- Small driving gear of a servo's double gears; one design serves two places. 6,000 a year.
- Datum: its driving end, z = 0 on the axis, mm.
- It runs greased on a fixed, hardened pin, Ø1.46, at up to 10,500 rpm, between thrust faces 3.65 apart.
- First place: drives a 43-tooth wheel, module 0.3, profile shift 0.4, at 8.17 centre distance, z 0 to 1.3; ratio 4.3.
- Second place: drives a 44-tooth wheel, module 0.3, no shift, at 8.21, z 0.1 to 1.9; ratio 4.4.
- Its own wheel, 1.3 thick, sits at the far end and must turn with it. That wheel's bore is Ø2.95, with notches shaped to the pinion's teeth out to Ø3.385.
- Another pinion, Ø3.2, turns 3.77 away.
- Worst torque: 0.14 N m at stall; 0.03 N m continuous.

Ratios of 4.3 and 4.4 with these wheels give ten teeth of module 0.3. A profile shift of 0.4 suits both centre distances and thickens the tooth roots.

The pinion is turned and hobbed from 16MnCr5, then case-hardened. The tips are topped to Ø3.78, so their lands don't harden right through.

The teeth run the full 3.5 mm length. Over the last 1.3 mm they are turned down to Ø3.4, which makes a shoulder for the wheel. The shortened teeth enter its notches and carry the torque; the 0.015 mm press at their tips only keeps the wheel on.

The bore is drilled to Ø1.5, which leaves 0.04 mm play on the pin.

The weak place is the rim: (2.49 - 1.5) / 2 = 0.5 mm under the tooth roots. I estimate 200 MPa there at continuous torque and 900 MPa at stall, so stalls must stay rare.

CAD program (FreeCAD, mm):

```python
"""Pinion."""

import math
import FreeCAD as App
import Part
from FreeCAD import Vector

PRESSURE_ANGLE, BACKLASH = 20, 0.01  # degrees; mm off the tooth thickness
MODULE, TEETH, SHIFT = 0.3, 10, 0.4
TIP = 3.78  # topped to a land of 0.4 modules
PIN_BORE = 1.5
WHEEL_T = 1.3
PINION_L = 3.5
STUB = 3.4
LEAD_IN = 0.15


def polar(r, angle):
    return Vector(r * math.cos(math.radians(angle)), r * math.sin(math.radians(angle)), 0)


def involute(angle):
    return math.tan(angle) - angle


def root_diameter():
    return MODULE * (TEETH - 2.5 + 2 * SHIFT)


def flank(tip, root):
    """Radius and half tooth angle at points up an involute flank."""
    rack, pitch = math.radians(PRESSURE_ANGLE), MODULE * TEETH / 2
    base = pitch * math.cos(rack)
    at_base = (MODULE * (math.pi / 2 + 2 * SHIFT * math.tan(rack)) - BACKLASH) / (2 * pitch) + involute(rack)
    foot = max(base, root / 2)
    radii = [foot + (tip / 2 - foot) * share for share in (0, 0.15, 0.4, 0.7, 1)]
    return [(r, math.degrees(at_base - involute(math.acos(min(1, base / r))))) for r in radii]


def spline(points):
    curve = Part.BSplineCurve()
    curve.interpolate(points)
    return curve.toShape()


def teeth():
    """The outline of a spur gear with a tooth on +X."""
    root, step = root_diameter(), 360 / TEETH
    side = flank(TIP, root)
    foot = side[0][1]
    edges = []
    for middle in (k * step for k in range(TEETH)):
        rise = [polar(r, middle - half) for r, half in side]
        fall = [polar(r, middle + half) for r, half in reversed(side)]
        root_start = polar(root / 2, middle + foot)
        root_end = polar(root / 2, middle + step - foot)
        edges += [
            Part.LineSegment(polar(root / 2, middle - foot), rise[0]).toShape(),
            spline(rise),
            Part.Arc(rise[-1], polar(TIP / 2, middle), fall[0]).toShape(),
            spline(fall),
            Part.LineSegment(fall[-1], root_start).toShape(),
            Part.Arc(root_start, polar(root / 2, middle + step / 2), root_end).toShape(),
        ]
    return Part.Face(Part.Wire(edges))


length = PINION_L
stub_length = WHEEL_T
shoulder = length - stub_length

blank = Part.makeCylinder(TIP, shoulder)
stub = Part.makeCylinder(STUB / 2, stub_length - LEAD_IN, Vector(0, 0, shoulder))
lead_in = Part.makeCone(STUB / 2, STUB / 2 - LEAD_IN, LEAD_IN, Vector(0, 0, length - LEAD_IN))
blank = blank.fuse([stub, lead_in])
# half a tooth pitch round, so that the seams fall in a tooth gap
blank = blank.rotated(Vector(0, 0, 0), Vector(0, 0, 1), 180 / TEETH)

part = teeth().extrude(Vector(0, 0, length)).common(blank)
result = part.cut(Part.makeCylinder(PIN_BORE / 2, length))
Part.show(result)
```
